- Carries the thumb's push from a pipette's ejector key down to the sleeve that strips off the tip: 20 N, 6 mm of travel.
- It runs parallel to the pipette's axis, 8.9 mm beside it. The tip resists on the axis.
- Heights are from the underside of the fixed bridge, where the part must stop when the spring lifts it.
- Guide holes: 2.7 mm in the bridge (0 to +3.4) and frame (−31.1 to −29.1); 2.9 mm in the handle (−63.1 to −61.1). The bridge's hole opens to 3.5 mm underneath.
- Return spring: 4 mm outside, 3 mm inside, from −29.1 to −1.0, with 3.3 N at rest and 6.6 N pressed.
- Plastic sockets for permanent joints: key, 2.48 mm, from +9.4 to +17.8; lower collar, 2.42 mm, from −85.1 to −73.1.
- Both ends must pass the guide holes during assembly.
- Steam at 121 °C. 50,000 a year.

Bending decides the thickness. The tip's 20 N acts 8.9 mm to the side, a moment of 178 N·mm. If the rod took it alone, 2.5 mm wire would see 178/(π × 2.5³/32) = 116 MPa, well below the 200 MPa or so at which even soft 304 yields. Direct pressure adds 20/4.9 = 4 MPa.

Stainless 304 wire resists steam and is cheap to form cold at this quantity. The rod is 102.9 mm long and fills both sockets to their floors.

A collar, 4.4 mm across and 1 mm thick, is upset in the wire. Its lower face covers the 4 mm spring. Its upper face meets the bridge outside the 3.5 mm mouth of the hole, and so ends the return stroke. No separate ring or groove is needed.

Both ends are knurled for their plastic sockets. The crests stand no more than 0.1 mm over size, so they still pass the 2.7 mm holes. Chamfers start them into holes and sockets.

The model, in OpenSCAD:

```openscad
// Pusher, upright, its knurls not drawn. z = 0 is its lower end, 85.1 mm below the bridge's underside.
// The constants BRIDGE_H, PUSHER_H, PUSHER_TOP and SHOULDER_H count from the foot of the pipette's handle,
// 70.1 mm below the bridge's underside.

$fn = 96;

BRIDGE_H = 70.1;
PUSHER_D = 2.5;
PUSHER_H = -15;
PUSHER_TOP = 87.9;
SHOULDER_D = 4.4;  // the pusher's collar
SHOULDER_H = BRIDGE_H - 1;

// Revolves an outline of (diameter, height) about z.
module turn(points) {
    rotate_extrude()
        polygon([for (p = points) [p[0] / 2, p[1]]]);
}

function pusher_profile() =
    let (
        length = PUSHER_TOP - PUSHER_H,
        low = SHOULDER_H - PUSHER_H,
        high = BRIDGE_H - PUSHER_H
    )
    [
        [0, 0],
        [PUSHER_D - 0.4, 0],
        [PUSHER_D, 0.3],
        [PUSHER_D, low],
        [SHOULDER_D, low],
        [SHOULDER_D, high],
        [PUSHER_D, high],
        [PUSHER_D, length - 0.3],
        [PUSHER_D - 0.4, length],
        [0, length]
    ];

turn(pusher_profile());
```
